Fork at the end of a robot's forearm, holding the tilting tool head and its gears. Origin on the tilt axis; x forward, y along the axis.
- Forearm joint: face x −190; M8 at y ±46, ±66, ±86, z ±61; 10 mm dowels at y ±70; O-ring 100×3.
- Tilt bearings 80×100×10, outer faces y ±85, 0.5 mm shims inside; seals 80×95×8.
- Head 124 wide, swinging −125 to +120°.
- In each cheek: gear 136.6 across at x 0, y 88–106; idler 63.4 at x −96 on a 30 mm pin; pinion 34.6 at x −141, its shaft in two taper bearings of 47 outside, y 43–81, held by M5 screws at z ±28.
- In the gear room: bevel wheels on the inner ends of these two shafts, 86 across at y 18–43 and 35 across on the −y side; the larger goes in from the rear. They mesh with bevel gears on the forearm's axis.
- Covers: faces y ±106; M5 at x/z 73/±29, 27/±74, −36/±73, −97/±53, −172/±48; 8 mm dowels −68/±56.
- Peak 480 N m; oil inside, foundry outside; lightweight.
- 1,200 a year.

Every kilogram here hangs at the far end of the arm, so the fork is aluminium A356. It is sand-cast on its side, with cores for the throat and the gear room.

The cheeks stand 128 mm apart, 2 mm clear of the head on each side. Between them the rear web is a blunt V. Its nose ends about 82 mm behind the tilt axis, and its flanks fall away backward so that the head can fold past 90°. The web meets the cheeks in a radius of 5 mm, because a casting can tear at a sharp inside corner; the head leaves room for it.

Each cheek is 42 mm thick and holds its gears in three overlapping pockets from outside, 142, 70 and 74 mm across. They clear the large gear and the idler by about 3 mm. Deeper in the same pockets sit the bores for tilt bearing and seal, idler pin and taper bearings, all cut from that side in one set-up, so the gear centres hold.

The rear face takes the twelve M8 threads, both dowels and a shallow recess for the O-ring. Only three sides are milled.

The part in CadQuery (millimetres):

```python
"""Wrist fork."""

import math
import cadquery as cq

FOREARM_LENGTH = 960
DRAFT = 1.5
LEAD = 0.5  # lead-in chamfer
PRESS = 0.03  # interference of a press fit
FIT = 0.01  # the same at a bearing ring or dowel
SHIM = 0.5  # nominal, under each tilt bearing's outer ring; each one is picked in steps of 0.02 to set the preload
CLAMP_GAP = 0.1  # a bearing ring stands this far out of its bore, so that its cap or screws bear on it
PITCH = {5: 0.8, 8: 1.25}
COVER_DOWEL_D = 8
DOWEL_SUNK = 13
JOINT_X = 770
JOINT_SCREWS = [(y * side, z) for y in (46, 66, 86) for side in (1, -1) for z in (-61, 61)]
JOINT_DOWELS = [(70, 0), (-70, 0)]
FORK_R, FORK_REAR_HALF, FORK_Y, FORK_GAP, FORK_FLOOR_Y = 89, 79, 106, 64, 85
FORK_X = JOINT_X - FOREARM_LENGTH
FORK_THROAT = [(120, 125), (-167, 125), (-77, 0), (-167, -125), (120, -125)]  # all but the web's nose lie outside the fork
WRIST_WHEEL, IDLER, CROSS_PINION = 66, 30, 15  # teeth, module 2
IDLER_X = -(WRIST_WHEEL + IDLER)
CROSS_X = IDLER_X - (IDLER + CROSS_PINION)
CROSS_OUTER, CROSS_WIDTH, CROSS_CUP = 47, 15.25, 12  # ISO 355: the width overall and of the cup
CROSS_CONES = (43, 81)  # back to back, preloaded by the lengths of their two spacers
CROSS_CUPS = (CROSS_CONES[0] + CROSS_WIDTH - CROSS_CUP, CROSS_CONES[1] - CROSS_WIDTH + CROSS_CUP)
IDLER_FLOOR_Y, CROSS_FLOOR_Y = 81, CROSS_CUPS[1] - CLAMP_GAP
IDLER_PIN_D, IDLER_PIN_START = 30, 67
TILT_BEARING = (80, 100, 10)
TILT_SEAL_D = 95
TILT_SHIM_Y = FORK_FLOOR_Y - TILT_BEARING[2] - SHIM
WRIST_POCKETS = [(0, 142, FORK_FLOOR_Y), (IDLER_X, 70, IDLER_FLOOR_Y), (CROSS_X, 74, IDLER_FLOOR_Y)]  # x, diameter, floor
WRIST_COVER_SCREWS = [(x, z * side) for x, z in ((73, 29), (27, 74), (-36, 73), (-97, 53), (-172, 48)) for side in (1, -1)]
WRIST_COVER_DOWELS = [(-68, 56), (-68, -56)]
RETAINERS = [(CROSS_X, 28), (CROSS_X, -28)]


def revolved(profile):
    """Steps of (diameter, z), turned about Z."""
    points = [(d / 2, z) for d, z in profile]
    return cq.Workplane("XZ").polyline(points).close().revolve(360, (0, 0), (0, 1)).val()


def bore(d, depth):
    return revolved([(0, 0.5), (d + 2 * LEAD + 1, 0.5), (d, -LEAD), (d, -depth), (0, -depth)])


def piloted(d, depth, small, deep):
    """A hole with the drill's pilot going on ahead of it."""
    return revolved([(0, 0.5), (d, 0.5), (d, -depth), (small, -depth), (small, -deep), (0, -deep - 0.3 * small)])


def tap(d, depth):
    return piloted(d, depth, d - PITCH[d], depth + 2 * PITCH[d])


def ream(d, depth):
    return piloted(d, depth, round(d) - 0.3, depth + 0.6)


def placed(workplane, points, tool):
    return workplane.pushPoints(points).eachpoint(lambda loc: tool.moved(loc), True)


def cheek(side, level):
    """A workplane facing out of one cheek, at a distance from the middle."""
    return cq.Workplane(cq.Plane(origin=(0, side * level, 0), xDir=(1, 0, 0), normal=(0, side, 0)))


# outside: a circle about the tilt axis, drawn out along its tangents to the rear
rear_x = FORK_X - 5
angle = math.atan2(FORK_REAR_HALF, rear_x) - math.acos(FORK_R / math.hypot(rear_x, FORK_REAR_HALF))
tangent_x, tangent_z = FORK_R * math.cos(angle), FORK_R * math.sin(angle)
fork = (
    cq.Workplane("XZ")
    .moveTo(rear_x, -FORK_REAR_HALF)
    .lineTo(tangent_x, -tangent_z)
    .threePointArc((FORK_R, 0), (tangent_x, tangent_z))
    .lineTo(rear_x, FORK_REAR_HALF)
    .close()
    .extrude(FORK_Y, taper=DRAFT)
    .mirror("XZ", union=True)
)

throat = (
    cq.Workplane("XZ", origin=(0, FORK_GAP, 0))
    .polyline(FORK_THROAT)
    .close()
    .extrude(2 * FORK_GAP)
    .edges("|Y")
    .edges("<Z or >Z")
    .fillet(10)
    .edges(cq.selectors.NearestToPointSelector((-77, 0, 0)))
    .fillet(20)
    .faces("<Y or >Y")
    .edges()
    .fillet(5)  # the radius keeps the casting from tearing where web and cheeks meet
)
fork = fork.cut(throat)

# room for the cross shaft and its gear, open to the rear
gear_room = (
    cq.Workplane("XZ", origin=(CROSS_X, 38, 0))
    .circle(91 / 2)
    .extrude(76)
    .faces("<Y or >Y")
    .edges()
    .fillet(6)
)
shaft_room = cq.Workplane("XZ", origin=(CROSS_X, 47, 0)).circle(43 / 2).extrude(94)
rear_room = (
    cq.Workplane("XY")
    .polyline([(FORK_X - 10, 0), (FORK_X - 10, 46), (CROSS_X - 26, 46), (CROSS_X - 16, 35), (CROSS_X - 16, 0)])
    .close()
    .revolve(360, (0, 0), (1, 0))
)
slot = (
    cq.Workplane("YZ", origin=(FORK_X + 8, 0, 0))
    .rect(40, 90)
    .extrude(CROSS_X - FORK_X - 8)
    .edges("|X")
    .fillet(5)
)
fork = fork.cut(gear_room).cut(shaft_room).cut(rear_room).cut(slot)

# rear joint
joint = cq.Workplane(cq.Plane(origin=(FORK_X, 0, 0), xDir=(0, 1, 0), normal=(-1, 0, 0)))
fork = fork.cut(joint.rect(244, 184).extrude(6))
for points, tool in [
    ([(0, 0)], bore(106, 2.4)),
    (JOINT_SCREWS, tap(8, 18)),
    (JOINT_DOWELS, ream(10.05, 12)),
]:
    fork = fork.cut(placed(joint, points, tool))

# gear pockets, bearing seats and cover holes in both cheeks
CHEEK_CUTS = [
    (FORK_FLOOR_Y, [(0, 0)], bore(TILT_BEARING[1] - PRESS, FORK_FLOOR_Y - TILT_SHIM_Y)),
    (TILT_SHIM_Y, [(0, 0)], bore(TILT_SEAL_D, 12.5)),
    (IDLER_FLOOR_Y, [(CROSS_X, 0)], bore(CROSS_OUTER - FIT, IDLER_FLOOR_Y - CROSS_CUPS[0])),
    (IDLER_FLOOR_Y, [(IDLER_X, 0)], bore(IDLER_PIN_D - PRESS, IDLER_FLOOR_Y - IDLER_PIN_START)),
    (CROSS_FLOOR_Y, RETAINERS, tap(5, 12)),
    (FORK_Y, WRIST_COVER_DOWELS, ream(COVER_DOWEL_D - FIT, DOWEL_SUNK + 1)),
    (FORK_Y, WRIST_COVER_SCREWS, tap(5, 13)),
]
for side in (1, -1):
    for x, d, floor in WRIST_POCKETS:
        fork = fork.cut(cheek(side, floor).center(x, 0).circle(d / 2).extrude(FORK_Y - floor + 0.5))
    fork = fork.cut(cheek(side, CROSS_FLOOR_Y).pushPoints(RETAINERS).circle(14 / 2).extrude(4))
    for level, points, tool in CHEEK_CUTS:
        fork = fork.cut(placed(cheek(side, level), points, tool))

result = fork
```
